A small rotor steps the release valve of a vacuum lifter. It turns freely on the valve's stem and carries two opposed pins, which cam teeth above and below push round by 45° at a time.

Datum is the stem's axis at the pins' height. The journal is stainless steel, 7.94 mm across. A shoulder supports the rotor at 6 mm below the datum, and a clip sits 6.2 mm above it. The pins are hardened dowels, 5 m6 x 12 mm; their tips must reach a radius of 18.5 mm. The cam rings around it have a 26 mm bore, and their teeth extend to radius 19.

Forces are light, up to about 23 N from the valve's spring. It is greased at assembly and then out of reach, so it must not seize or shed a pin. One per lifter, 200 a year.

Free turning for years on one packing of grease points to bronze on the steel stem. Phosphor bronze bar is turned and reamed, with no separate bush.

The bore is 8 mm, 0.06 mm over the journal. The body is 12 mm high, which leaves 0.2 mm under the clip, so the clip never clamps it. At 25 mm across, it clears the cams' bore by 0.5 mm all round and still gives each pin as much grip as possible: 6 mm of the pin's 12 mm is held and 6 mm stands out to meet the teeth.

One cross hole goes right through, so both pins are in line from a single set-up. It is reamed to 4.97 mm for a press fit. With their tips at 18.5 mm, the pins' inner ends stop 2.5 mm short of the bore and can't rub on the stem. Chamfers of 0.5 mm ease the outer edges. The bore's two ends are drawn sharp, and need the same chamfer before the rotor is made, so that no burr drags on the stem.

The model, in build123d:

```python
"""Index rotor."""

from build123d import *

DOWN = (Align.CENTER, Align.CENTER, Align.MAX)
EDGE = 0.5
ROTOR_D = 25
ROTOR_H = 12
ROTOR_BORE = 8
INDEX_PIN = (5, 12)
PIN_HOLE = INDEX_PIN[0] - 0.03  # reamed under size, for a press fit


def at(x, y, z, up=(0, 0, 1), along=None):
    """A place whose z points along up."""
    return Location(Plane((x, y, z), x_dir=along, z_dir=up))


def bored(d, depth):
    Cylinder(d / 2, depth, align=DOWN, mode=Mode.SUBTRACT)


with BuildPart() as p:
    Cylinder(ROTOR_D / 2, ROTOR_H)
    chamfer(p.edges().filter_by(GeomType.CIRCLE), EDGE)
    Hole(ROTOR_BORE / 2)
    with Locations(at(ROTOR_D / 2, 0, 0, (1, 0, 0))):
        bored(PIN_HOLE, ROTOR_D)

result = p.part
```
